The plastic nose of our ride-on scrubber carries the steering wheel's bearing. Riders haul on that wheel, so the top of the nose must be tied to the steel pedestal inside it.

The pedestal is a channel open to the rear, with side walls 197.3 mm apart inside, ending at z = 1,205. The dash above leans back 20°; its inner face passes z = 1,232.6 on the centreline above the steering column. Two M8 bolts come down through the dash, 50 mm to each side of the centreline, square to it. The 20 mm column is lowered vertically through this spot during assembly.

Allow 640 N at the dash, fore and aft or sideways. Dry inside, some condensation. One per machine, 500 a year.

The bracket bridges the pedestal's side walls just under the dash, so it is a folded U: a flat top for the bolts and two legs that go down inside the walls and are welded there. It leans with the dash, which keeps the bolts square.

It is 6.35 mm S235, 60 mm wide. The outside width equals the gap, 197.3 mm, so the legs lie against the walls. They are 70 mm long, and about 40 mm of that overlaps the pedestal at mid-width.

Sideways load is the harder case. Each leg takes 320 N over at most 40 mm of free length: 12,800 / 403 mm³ = 32 MPa.

The M8 holes are tapped in the plate, so nobody has to hold a nut under the dash. The middle hole is 26 mm. Tilted 20° it still leaves about 22 mm for the upright column.

Laser and press brake; two bends.

The part in build123d (millimetres):

```python
"""Dash bracket. A bridge between the pedestal's legs, under the dash; the column goes in through its middle hole.

The origin is the middle of the top face, which lies against the dash's inner face; z is square to the dash, so in the machine the part leans 20 degrees."""

import math
from build123d import *

Z = Vector(0, 0, 1)


def mirrored(half):
    """A whole outline from the corners of its right half."""
    return list(half) + [(-c[0], *c[1:]) for c in reversed(half)]


PLATE_6 = 6.35
BEND_6 = 8
PEDESTAL = (105, 1255, 1377, 1205)  # half width, rear edge, front face, top
DASH_BRACKET, DASH_BOLTS = (60, 70), mirrored([(50, 0)])  # width and depth of the bracket that ties the nose to the pedestal, and its bolts


def outline(corners):
    """A closed wire through corners (u, v) or (u, v, radius)."""
    points, bends = [Vector(c[0], c[1]) for c in corners], []
    for k, (p, c) in enumerate(zip(points, corners)):
        r = c[2] if len(c) > 2 else 0
        a, b = (points[k - 1] - p).normalized(), (points[(k + 1) % len(points)] - p).normalized()
        half = math.radians(a.get_angle(b)) / 2
        bends.append((p + a * (r / math.tan(half)), p + (a + b).normalized() * (r / math.sin(half) - r), p + b * (r / math.tan(half))) if r else (p,))
    edges = []
    for this, following in zip(bends, bends[1:] + bends[:1]):
        if len(this) > 1:
            edges.append(Edge.make_three_point_arc(*this))
        if (following[0] - this[-1]).length > 1e-6:
            edges.append(Edge.make_line(this[-1], following[0]))
    return Wire(edges)


def shape(corners, plane=Plane.XY):
    """The face inside an outline, with the plane's normal."""
    return plane * Face(outline(corners if turning(corners) > 0 else corners[::-1]))


def turning(corners):
    return math.copysign(1, sum(a[0] * b[1] - b[0] * a[1] for a, b in zip(corners, [*corners[1:], corners[0]])))


def bores(holes):
    """Drills holes (mouth, way in, diameter, depth) in the part being built."""
    add([Solid.make_cylinder(d / 2, depth, Plane(origin=at, z_dir=way)) for at, way, d, depth in holes], mode=Mode.SUBTRACT)


def strip(path, thickness, radius):
    """The section of a bent sheet: path is one of its faces, and the metal lies to the left of it."""
    points = [Vector(p) for p in path]
    lefts = [Z.cross((b - a).normalized()) for a, b in zip(points, points[1:])]
    near, far = [], []
    for p, a, b in zip(points, lefts[:1] + lefts, lefts + lefts[-1:]):
        q, turn = p + (a + b) * (thickness / (1 + a.dot(b))), a.cross(b).Z
        near.append((p.X, p.Y, 0 if abs(turn) < 1e-9 else radius + thickness * (turn > 0)))
        far.append((q.X, q.Y, 0 if abs(turn) < 1e-9 else radius + thickness * (turn < 0)))
    return near + far[::-1]


half, (width, depth) = PEDESTAL[0] - PLATE_6, DASH_BRACKET
with BuildPart() as bracket:
    extrude(shape(strip([(half, -depth), (half, 0), (-half, 0), (-half, -depth)], PLATE_6, BEND_6), Plane.XZ), width / 2, both=True)
    bores([((0, 0, 0), -Z, 26, PLATE_6)] + [((u, v, 0), -Z, 8, PLATE_6) for u, v in DASH_BOLTS])

result = bracket.part
```
